A delta robot's upper arm is a carbon tube. At its outer end, this part carries the pivot from which two parallel forearm rods hang.

Requirements:
- Tube: 60 mm outside, 56 mm bore, ending 32 mm short of the pivot axis.
- Pivot axis: level, square to the tube, 27 mm below the tube's centreline.
- A 16 mm cross shaft turns here in two sealed HK1614 needle cups (22 mm outside, 14 mm wide).
- Thrust washers of 26 mm run on both ends of the pivot, on faces 66 mm apart. Each face lies within 0.03 mm of its place, as they set the rods' side play.
- The rods pull or push 51 mm to each side of the centre plane, with up to 1520 N each.
- The arm accelerates hard, so every gram here costs motor torque.
- Dry hall. 180 a year.

Low mass at the end of a fast arm points to aluminium, and the shape to a turned blank that is then milled: 6061, with spigot and cone from the lathe.

The spigot is 55.8 mm across, which leaves 0.1 mm all round for glue, and 38 mm long. At the worst, one rod pulls and the other pushes, each with 1520 N at 51 mm, and together they twist the joint with 155 N m. Over the spigot's surface that is 0.8 MPa, still little for epoxy.

Below the tube's line sits a barrel of 14 mm radius and 66 mm length, with a cup pressed into each end. It leaves 3 mm of wall round the 22 mm seats, and 2.2 mm at their inner ends, where the lower corners of the front pocket come near. The cups lie 0.2 mm under the faces, so the washers run on the aluminium and not on the cups.

The rest is emptied. The spigot is bored to 50 mm, and a 48 mm pocket from the front leaves a 3 mm wall between the two.

The part in CadQuery (millimetres):

```python
"""Elbow."""

from math import acos, atan2, cos, dist, pi, sin
import cadquery as cq

ELBOW_DROP = 27
NEEDLE_CUPS = {"HK1614": (16, 22, 14)}  # ISO 3245: shaft, outside, width
CUP_GRIP = 0.025
CUP_SUNK = 0.2
LEAD_IN = 0.5
BOND = 0.2
ARM_TUBE_BORE = 56
ARM_SPIGOT = 38
ELBOW_BACK, ELBOW_R, ELBOW_BARREL, ELBOW_POCKET, ELBOW_NOTCH = -32, 30.5, 14, 48, 10
PIVOT_HALF = 33


def wrap(plane, circles):
    """The outline that runs anticlockwise round circles (x, y, r): r = 0 is a corner, r < 0 a hollow."""
    pairs = list(zip(circles, circles[1:] + circles[:1]))
    normals = [atan2(b[1] - a[1], b[0] - a[0]) - acos((a[2] - b[2]) / dist(a[:2], b[:2])) for a, b in pairs]

    def on(c, t):
        return (c[0] + c[2] * cos(t), c[1] + c[2] * sin(t))

    outline = cq.Workplane(plane).moveTo(*on(circles[0], normals[-1]))
    for k, (a, b) in enumerate(pairs):
        if a[2]:
            sweep = (normals[k] - normals[k - 1]) % (2 * pi) - (2 * pi if a[2] < 0 else 0)
            outline = outline.threePointArc(on(a, normals[k - 1] + sweep / 2), on(a, normals[k]))
        if k < len(pairs) - 1:
            outline = outline.lineTo(*on(b, normals[k]))
    return outline.close()


SPIGOT_R = (ARM_TUBE_BORE - BOND) / 2


def pivot_bore(z):
    """The seats of a cross shaft's needle cups, one at each end."""
    _, outside, width = NEEDLE_CUPS["HK1614"]
    r = (outside - CUP_GRIP) / 2
    lead = 0.3
    floor = PIVOT_HALF - width - CUP_SUNK
    return (
        cq.Workplane("XY", origin=(0, 0, z))
        .polyline([
            (0, -PIVOT_HALF), (r + lead, -PIVOT_HALF), (r, -PIVOT_HALF + lead), (r, -floor), (9, -floor),
            (9, floor), (r, floor), (r, PIVOT_HALF - lead), (r + lead, PIVOT_HALF), (0, PIVOT_HALF),
        ])
        .close()
        .revolve(360, (0, 0, 0), (0, 1, 0))
    )


ELBOW_END = ELBOW_BACK - ARM_SPIGOT
# half section (x, r)
ELBOW_BLANK = [
    (ELBOW_BACK, 0),
    (ELBOW_BACK, 25),
    (ELBOW_END + LEAD_IN, 25),
    (ELBOW_END, 25 + LEAD_IN),
    (ELBOW_END, SPIGOT_R - LEAD_IN),
    (ELBOW_END + LEAD_IN, SPIGOT_R),
    (ELBOW_BACK, SPIGOT_R),
    (ELBOW_BACK, ELBOW_R - LEAD_IN),
    (ELBOW_BACK + LEAD_IN, ELBOW_R),
    (ELBOW_BACK + 3, ELBOW_R),
    (ELBOW_BACK + 26, ELBOW_R + 23),
    (ELBOW_BARREL + 1, ELBOW_R + 23),
    (ELBOW_BARREL + 1, 0),
]

low = -ELBOW_DROP - ELBOW_BARREL
blank = cq.Workplane("XY").polyline(ELBOW_BLANK).close().revolve(360, (0, 0, 0), (1, 0, 0))

side = wrap("XZ", [
    (ELBOW_END, -ELBOW_R - 1, 0),
    (ELBOW_BACK, -ELBOW_R - 1, 0),
    (0, -ELBOW_DROP, ELBOW_BARREL),
    (-22, ELBOW_R - 9, 10),
    (ELBOW_END, ELBOW_R + 1, 0),
]).extrude(PIVOT_HALF, both=True)

front = wrap("YZ", [
    (0, 0, ELBOW_R),
    (-PIVOT_HALF, -12, 0),
    (-PIVOT_HALF, low - 1, 0),
    (PIVOT_HALF, low - 1, 0),
    (PIVOT_HALF, -12, 0),
]).extrude(-ELBOW_END, both=True)

pocket_outline = (
    cq.Sketch()
    .circle(ELBOW_POCKET / 2)
    .push([(0, -15 - ELBOW_POCKET / 2)])
    .rect(ELBOW_POCKET, ELBOW_POCKET, mode="s")
    .reset()
    .vertices("<Y")
    .fillet(9)
    .reset()
)
pocket_floor = cq.Workplane("YZ").workplane(offset=ELBOW_BACK + 3)
notch = pocket_floor.center(0, ELBOW_POCKET / 2 - 3).circle(ELBOW_NOTCH / 2).extrude(-2 * ELBOW_BACK)
pocket = pocket_floor.placeSketch(pocket_outline).extrude(-2 * ELBOW_BACK).union(notch)

result = blank.intersect(side).intersect(front).cut(pocket).cut(pivot_bore(-ELBOW_DROP))
```
